This upright is one of two that carry an X-ray detector of about 60 kg. Sway blurs the picture: standing alone, fixed at its foot, the post may give 0.2 mm at most for 100 N at the top.

Heights are from the steel base plate it stands on; sides are from the post's centre.
- A head beam lies across the top at 750.5 mm.
- Seats for the lifting screw join the inner face at 165 to 310 mm and 570 to 660 mm. The screw runs 78 mm inward of the centre and pulls with up to 2.7 kN.
- Two cross rungs join the inner face; a raking brace joins the back, in the lower 420 mm, and a buffer's shelf joins it at 550 to 560 mm.
- An M12 eye bolt sits in a 12 mm boss on the outer face at 645.5 mm; its shank reaches 8.5 mm past the boss.
- Three conduit clips sit on the front face, 12 mm inward, at 260.5, 420.5 and 580.5 mm. Their M5 screws reach 6 mm past the clip.

Five a year, indoors.

Stiffness decides the section. A 60 x 60 x 5 hollow section in S235 has I = 505,000 mm⁴, so 100 N at the top moves it 100 x 750³ / (3 x 210,000 x 505,000) = 0.13 mm. A 40 x 40 x 4 section would give 0.6 mm. Stress is no issue: 2.7 kN x 78 mm = 211 N m, about 13 MPa.

A square tube also offers flat faces for everything that joins it. It is sawn to 750.5 mm, drilled, and welded into the tower.

The 5 mm wall takes the M5 threads of the clips directly, one diameter deep. For the eye bolt only the outer wall is drilled, at 13.5 mm: the boss carries the thread, and the shank's end needs room behind it.

The model, in CadQuery:

```python
"""Right post."""

import cadquery as cq

CLEAR = {3: 3.4, 4: 4.5, 5: 5.5, 6: 6.6, 8: 9, 10: 11, 12: 13.5, 16: 17.5, 20: 22}  # ISO 273
GROUND = 0.5  # comes off each ground seat after welding
SADDLE_Z = (572, 730)
TOWER_FOOT_T = 20 - GROUND
TOWER_Z = SADDLE_Z[1] + TOWER_FOOT_T
POST, POST_X, POST_TOP = (60, 60, 5), 200, 1500
EYE_Z = 1395
DUCT_CLIP = (188, 14)
DUCT_CLIP_Z = (1010, 1170, 1330)
CLIP_SCREW_D = 5


def tube(section, length):
    """Cold-formed hollow section, EN 10219."""
    width, height, wall = section
    bore = (
        cq.Workplane("XY")
        .rect(width - 2 * wall, height - 2 * wall)
        .extrude(length)
        .edges("|Z")
        .fillet(wall)
    )
    return (
        cq.Workplane("XY")
        .rect(width, height)
        .extrude(length)
        .edges("|Z")
        .fillet(2 * wall)
        .cut(bore)
    )


def tower_post():
    eye = (
        cq.Workplane("YZ")
        .center(0, EYE_Z - TOWER_Z)
        .circle(CLEAR[12] / 2)
        .extrude(POST[0])
    )
    # Tapped holes, through the front wall only
    clip_holes = (
        cq.Workplane("XZ")
        .pushPoints([(DUCT_CLIP[0] - POST_X, z - TOWER_Z) for z in DUCT_CLIP_Z])
        .circle(CLIP_SCREW_D / 2)
        .extrude(POST[1])
    )
    return tube(POST, POST_TOP - TOWER_Z).cut(eye).cut(clip_holes)


result = tower_post()
```
